- Closes the back of an opening in a robot's front panel, and carries an obstacle sensor there. The opening is 100 x 44 mm, centred on the sensor.
- Datum: the floor plate's top face, the robot's middle line, and the plane of the opening's back.
- Two M5 studs rise from the floor plate, 50 mm to each side and 16 mm in front of that plane.
- The plastic panel has four screw bosses that end on the plane, 64 mm to each side, 55 and 87 mm up. Their 4.2 mm screws come from behind.
- The sensor is centred 69 mm up. Four M4 screws from the front hold it, on a pattern of 74 x 22 mm. Its lead leaves at the middle of its back.
- Load: a 150 N push on the panel at the sensor's height.
- 1,000 a year.

Panel and sensor both end on one upright plane, and the studs stand in front of it. One angle with its foot turned forward joins them all. It is laser-cut from 3 mm S235 and bent once.

The upright is 146 mm wide and 97 mm high, which takes in the outer panel bosses with 9 mm beside them. A 150 N push bends it at the foot with 150 x 69 = 10.4 N m, and 146 x 3 mm of sheet then sees 47 MPa. The foot runs 25 mm forward, 9 mm past the studs.

The panel screws pass through 4.8 mm holes. The sensor's screws come from the front, where no hand can hold a nut behind, so four 5.4 mm holes take self-clinching M4 nuts. A rounded window of 30 x 20 mm between them lets the lead through. It is painted black, because it shows at the back of the opening.

The model, in FreeCAD:

```python
"""Front bracket. z = 0 is the floor plate's top, y = 0 the plane of the opening's back, and the front is -y.

The constants count heights from the ground and depths from the robot's middle; of paired values the first is for a like bracket at the rear.
"""

import FreeCAD as App
import Part
from FreeCAD import Vector
import math

CLEARANCE = 25  # from the ground to the floor plate's underside
PORT_H = 104
PORT_Z = 128
PORT_BACK = 479
SENSOR_PORT_H = 44
SENSOR_PORT_Z = PORT_Z - (PORT_H - SENSOR_PORT_H) / 2
PORT_BOSSES = [[(x, z) for x in (-64, 64) for z in heights] for heights in ((95, 170), (84, 116))]  # rear, front
FLOOR_T = 4
FLOOR_Z = CLEARANCE + FLOOR_T
BRACKET_T = 3
SENSOR_HOLES = (74, 22)
END_BRACKET_W, END_BRACKET_TOP, END_FEET, END_FOOT_Y = 146, (184, 126), 100, 495  # tops: rear, front
BLOCK_HOLES = (60, 68)
CONTACT_PITCH = 36
CLINCH_HOLE = {4: 5.4, 5: 6.4}
CLEAR_HOLE = {3: 3.4, 4: 4.5, 5: 5.5, 6: 6.6, 8: 9, 10: 11}
SIDES = (1, -1)  # right, left
FRONT = 1


def corners(width, height, x=0, y=0):
    return [(x + i * width / 2, y + j * height / 2) for i in SIDES for j in SIDES]


def holes(points, d):
    """Round holes through the upright, as a list of cylinders to be cut."""
    return [Part.makeCylinder(d / 2, BRACKET_T, Vector(x, 0, z), Vector(0, 1, 0)) for x, z in points]


def folded(points, t, radius=None):
    """Section of a sheet with one square bend along its middle line; the inside radius is one thickness unless it is given."""
    start, bend, stop = [Vector(0, y, z) for y, z in points]
    u = (start - bend).normalize()
    v = (stop - bend).normalize()
    inside = radius or t
    outside = inside + t
    centre = bend + (u + v) * (inside + t / 2)
    diagonal = (u + v) * (1 / math.sqrt(2))

    a, b = start + v * (t / 2), centre - v * inside
    c, d = centre - u * inside, stop + u * (t / 2)
    e, f = stop - u * (t / 2), centre - u * outside
    g, h = centre - v * outside, start - v * (t / 2)
    curves = [
        Part.LineSegment(a, b),
        Part.Arc(b, centre - diagonal * inside, c),
        Part.LineSegment(c, d),
        Part.LineSegment(d, e),
        Part.LineSegment(e, f),
        Part.Arc(f, centre - diagonal * outside, g),
        Part.LineSegment(g, h),
        Part.LineSegment(h, a),
    ]
    return Part.Face(Part.Wire([curve.toShape() for curve in curves]))


PORT_NUTS = [corners(*BLOCK_HOLES, 0, PORT_Z - FLOOR_Z), corners(*SENSOR_HOLES, 0, SENSOR_PORT_Z - FLOOR_Z)]
END_FOOT_HOLES = [(s * END_FEET / 2, PORT_BACK - END_FOOT_Y) for s in SIDES]
END_FOLDS = [[(PORT_BACK - END_FOOT_Y - 9, BRACKET_T / 2), (BRACKET_T / 2, BRACKET_T / 2), (BRACKET_T / 2, top - FLOOR_Z)] for top in END_BRACKET_TOP]


def end_bracket_openings(end):
    width, height = 30, (CONTACT_PITCH + 28, 20)[end]
    z = (PORT_Z, SENSOR_PORT_Z)[end] - FLOOR_Z
    window = Part.makeBox(width, BRACKET_T, height, Vector(-width / 2, 0, z - height / 2))
    window = window.makeFillet(6, [e for e in window.Edges if e.BoundBox.YLength > BRACKET_T / 2])
    return holes([(x, z - FLOOR_Z) for x, z in PORT_BOSSES[end]], 4.8) + [window]


end = FRONT

section = folded(END_FOLDS[end], BRACKET_T)
section.translate(Vector(-END_BRACKET_W / 2, 0, 0))
bracket = section.extrude(Vector(END_BRACKET_W, 0, 0))

foot_holes = [Part.makeCylinder(CLEAR_HOLE[5] / 2, BRACKET_T, Vector(x, y, 0)) for x, y in END_FOOT_HOLES]
bracket = bracket.cut(foot_holes + end_bracket_openings(end) + holes(PORT_NUTS[end], CLINCH_HOLE[4]))

result = bracket
Part.show(result)
```
